At the rear of a servo motor's winding, live pins and wire ends at up to 220 V sit close to earthed metal, and this part must keep at least 3 mm of surface path between them at about 120 °C. Measured rearward from the stator stack on the shaft axis, a ring-shaped board of 52.8 mm outside and 34 mm inside lies from 6.9 to 8.1 mm, with pegs up to 9.1 mm, live pins up to 8.7 mm at radius 25.2 mm and wire wraps that start at 6 mm and reach a radius of 26 mm. The housing bore round it is 55.5 mm, the metal end shield begins at 10.5 mm with a ring of 50.3 mm inside, a 32.2 mm rotor passes through the middle, a 13 x 4.6 mm connector stands up through the part at radius 21.2 mm, and 20,000 are needed a year.

Only 1.35 mm separates the board's edge from the housing bore, so the wall has to be thin. I mould the cap in PA6-GF30 V0 with 0.85 mm walls. The skirt is 55 mm across at its rim, which leaves 0.25 mm to the bore and almost 0.2 mm to the board.

The skirt runs down to 2 mm above the stack, 4 mm below the wire wraps. The path from them to the bore goes round that rim, so it is longer than the 3 mm asked. The connector's window opens another path, from the nearest pin to the shield: 0.8 mm over the board, 2 mm up the connector's side and 1.1 mm over the roof, 3.9 mm in all.

The roof fits between pegs and shield: its inside is at 9.25 mm, its outside at 10.1 mm, 0.4 mm clear of the metal. A rim round the rotor's hole stands on the board and sets this height.

The connector's window leaves at least 0.12 mm all round. The skirt has 0.7° of draft, and one core forms the whole inside.

CAD program (FreeCAD, mm):

```python
"""Board cap. Its skirt lies between the pins and the bore, its roof between them and the end shield; its inner rim stands on the board.

z = 0 is the skirt's rim, 2 mm behind the stator stack, and z runs rearward. Names in _AT and _END are distances behind the motor's mounting face.
"""

import math
import FreeCAD as App
import Part
from FreeCAD import Vector

REAR_SPIGOT = 55.5
SHEET = 0.5
SHEETS = 80
STACK_AT, STACK = 22.5, SHEET * SHEETS
STACK_END = STACK_AT + STACK
POST_HEIGHT = 6.9
BOARD_ID = 34
BOARD_T = 1.2
BOARD_AT = STACK_END + POST_HEIGHT
BOARD_END = BOARD_AT + BOARD_T
CAP_AT, CAP_END, CAP_WALL, CAP_OD, CAP_DRAFT = 64.5, 72.6, 0.85, REAR_SPIGOT - 0.5, 0.7  # covers pins, wraps and pads: 3 or more of path to the frame
HEADER, HEADER_RADIUS, HEADER_ANGLE = (13, 4.6, 12), 21.2, 47.5  # stands on the board and reaches through the rear bearing wall

UP = Vector(0, 0, 1)


def slope(degrees):
    return math.tan(math.radians(degrees))


def half_section(points):
    """A face for revolving about z, from (radius, z) corners."""
    corners = [Vector(r, 0, z) for r, z in points]
    return Part.Face(Part.makePolygon(corners + corners[:1]))


def header_opening(play, z):
    """A flat outline at z that clears the phase header all round."""
    x, y, r = HEADER[1] / 2 + play, HEADER[0] / 2 + play, 0.6 + play
    a, b = x - r, y - r
    opening = Part.Wire([
        Part.makeLine(Vector(x, -b, 0), Vector(x, b, 0)),
        Part.makeCircle(r, Vector(a, b, 0), UP, 0, 90),
        Part.makeLine(Vector(a, y, 0), Vector(-a, y, 0)),
        Part.makeCircle(r, Vector(-a, b, 0), UP, 90, 180),
        Part.makeLine(Vector(-x, b, 0), Vector(-x, -b, 0)),
        Part.makeCircle(r, Vector(-a, -b, 0), UP, 180, 270),
        Part.makeLine(Vector(-a, -y, 0), Vector(a, -y, 0)),
        Part.makeCircle(r, Vector(a, -b, 0), UP, 270, 360),
    ])
    turn = App.Rotation(UP, HEADER_ANGLE)
    opening.Placement = App.Placement(turn.multVec(Vector(HEADER_RADIUS, 0, z)), turn)
    return opening


def edges_at(shape, z):
    """The edges centred at height z."""
    return [e for e in shape.Edges if abs(e.CenterOfMass.z - z) < 0.01]


CAP_HEIGHT = CAP_END - CAP_AT


def cap_room():
    """What the mould's core forms: the room over the board, the hole for the rotor and the header's window."""
    roof, foot, hole, skirt = CAP_HEIGHT - CAP_WALL, BOARD_END - CAP_AT, BOARD_ID / 2, CAP_OD / 2 - CAP_WALL
    section = half_section([(0, 0), (skirt + 0.2, 0), (skirt, 0.4), (skirt - roof * slope(CAP_DRAFT), roof), (hole + CAP_WALL + 0.05, roof), (hole + CAP_WALL, foot),
                            (hole, foot), (hole - 0.05, CAP_HEIGHT), (0, CAP_HEIGHT)])
    room = section.revolve(Vector(0, 0, 0), UP, 360)
    room = room.makeFillet(0.3, edges_at(room, roof))
    window = Part.makeLoft([header_opening(0.15, roof), header_opening(0.15 - CAP_WALL * slope(2), CAP_HEIGHT)], True, True)
    return room.fuse(window)


cap = Part.makeCone(CAP_OD / 2, CAP_OD / 2 - CAP_HEIGHT * slope(CAP_DRAFT), CAP_HEIGHT)
cap = cap.makeFillet(1, edges_at(cap, CAP_HEIGHT))
cap = cap.cut(cap_room())

result = cap
Part.show(result)
```
